A strip along the left bow of a towed hull, as seen from ahead (the starboard side), should throw spray outwards before it climbs the side. One a year.

Datum is the rail's front end; distances run aft, and depths are measured down from the seam between deck and bottom.

| Aft, mm | Chine depth, mm | Half-breadth at the rail, mm |
|---|---|---|
| 0 | 26 | 63 |
| 105 | 53 | 96 |
| 210 | 66 | 119 |
| 405 | 74 | 148 |
| 565 | 78 | 163 |

The rail ends at 565 mm. Its underside should run 5 to 25 mm above the chine, in one smooth line. It may stand out by up to 12 mm and should die away at both ends. The side is painted cedar, nearly upright. Loads are spray and the odd knock.

In side view the chine drops quickly at the bow and then flattens. A single arc of 1,500 mm radius, lowest 385 mm behind the front end, stays about 7 to 22 mm above it. One radius means one simple form, and the strip bends in one direction only.

I cut it from 2 mm ABS sheet by laser and curve it hot over that form. ABS softens at low heat, takes paint and doesn't mind water. For one hull this beats any moulded profile.

The inner edge follows the hull's half-breadths with 0.2 mm left for glue. The outer edge stands 3 mm out at the ends and 10 mm in the middle, so the strip grows and fades smoothly and leaves only a small step at each end.

The weak point is the joint: only the 2 mm edge is glued to the side. It will bear spray, but a hard knock can break it off, and then it is glued on again.

The model, in build123d:

```python
"""Spray rail left, as seen from ahead.

In the hull's frame: x = 0 is the hull's middle and this rail lies at -x; y runs aft, with the rail's front end at y = -1045; z runs up from the seam.
"""

import math
from bisect import bisect
from build123d import *

Z = Vector(0, 0, 1)
HULL_LINES = [
    (-1140, 4, 3, 2.2, 3.5, -2, -5), (-1100, 36, 20, 2.4, 35, -11, -39), (-1040, 66, 32, 2.7, 64, -27, -77), (-940, 98, 43, 3.0, 95, -53, -113),
    (-835, 122, 51, 3.3, 118, -66, -138), (-640, 152, 61, 3.9, 147, -74, -169), (-450, 172, 66, 4.0, 162, -78, -180), (-250, 182, 68, 4.0, 166, -82, -180),
    (-50, 183, 68, 4.0, 162, -87, -174), (150, 173, 66, 4.0, 149, -92, -165), (350, 148, 59, 3.8, 124, -93, -150), (550, 109, 46, 3.3, 89, -90, -132),
    (750, 60, 27, 2.8, 46, -82, -108), (865, 30, 15, 2.5, 21, -76, -92),
]
GLUE = 0.2
SPRAY_YS, SPRAY_LOW, SPRAY_R, SPRAY_W, SPRAY_T = (-1045, -480), (-660, -66), 1500, 10, 2


def hull_row(y):
    """The lines at y, on curves through the rows that never overshoot them."""
    ys = [row[0] for row in HULL_LINES]
    rates = [[(v - u) / (b[0] - a[0]) for u, v in zip(a, b)] for a, b in zip(HULL_LINES, HULL_LINES[1:])]
    slopes = [rates[0], *([2 * p * q / (p + q) if p * q > 0 else 0 for p, q in zip(a, b)] for a, b in zip(rates, rates[1:])), rates[-1]]
    k = min(max(bisect(ys, y) - 1, 0), len(ys) - 2)
    run = ys[k + 1] - ys[k]
    t = (y - ys[k]) / run
    return [(1 + 2 * t) * (1 - t) ** 2 * a + t * (1 - t) ** 2 * run * p + t * t * (3 - 2 * t) * b + t * t * (t - 1) * run * q
            for a, b, p, q in zip(HULL_LINES[k], HULL_LINES[k + 1], slopes[k], slopes[k + 1])][1:]


def bottom_half(y, rise=0, wall=0):
    """Half of the bottom's section, or of one that lies a wall's thickness inside it: seam, chine and keel. The V is lifted by rise. Rise and wall are both 0 for this rail."""
    (half, _, _, chine_half, chine, keel), ahead = hull_row(y), hull_row(y + 1)
    lean, deadrise = (chine_half - half) / chine, (chine - keel) / chine_half
    side = half - wall * math.hypot(1, lean, ahead[0] - half)
    keel += rise + wall * math.hypot(1, deadrise, ahead[5] - keel)
    z = (keel + deadrise * side) / (1 - deadrise * lean)
    return [Vector(side, y, 0), Vector(side + lean * z, y, z), Vector(0, y, keel)]


def stations(start, end, count, crowd=1.0):
    return [start + (end - start) * (k / count) ** crowd for k in range(count + 1)]


def make_spray_rail_right():
    y, z = SPRAY_LOW
    with BuildPart() as rail:
        with BuildSketch(Plane.YZ):
            with Locations((y, z + SPRAY_R)):
                Circle(SPRAY_R)
                Circle(SPRAY_R - SPRAY_T, mode=Mode.SUBTRACT)
        extrude(amount=200)
        with BuildSketch():
            with BuildLine():
                inner, outer = spray_edges()
                Spline(*inner)
                Spline(*outer)
                Line(inner[0], outer[0])
                Line(inner[-1], outer[-1])
            make_face()
        extrude(amount=100, dir=-Z, mode=Mode.INTERSECT)
    return rail.part


def spray_edges(count=12):
    """A spray rail in plan: its edge against the hull's side, and its free edge."""
    inner, outer = [], []
    for k, y in enumerate(stations(*SPRAY_YS, count)):
        z = SPRAY_LOW[1] + SPRAY_R - math.sqrt(SPRAY_R ** 2 - (y - SPRAY_LOW[0]) ** 2) + SPRAY_T
        seam, chine, _ = bottom_half(y)
        x = seam.X + (chine.X - seam.X) * z / chine.Z + GLUE
        inner.append((x, y))
        outer.append((x + 3 + (SPRAY_W - 3) * math.sin(math.pi * k / count) ** 0.7, y))
    return inner, outer


result = mirror(make_spray_rail_right(), about=Plane.YZ)
```
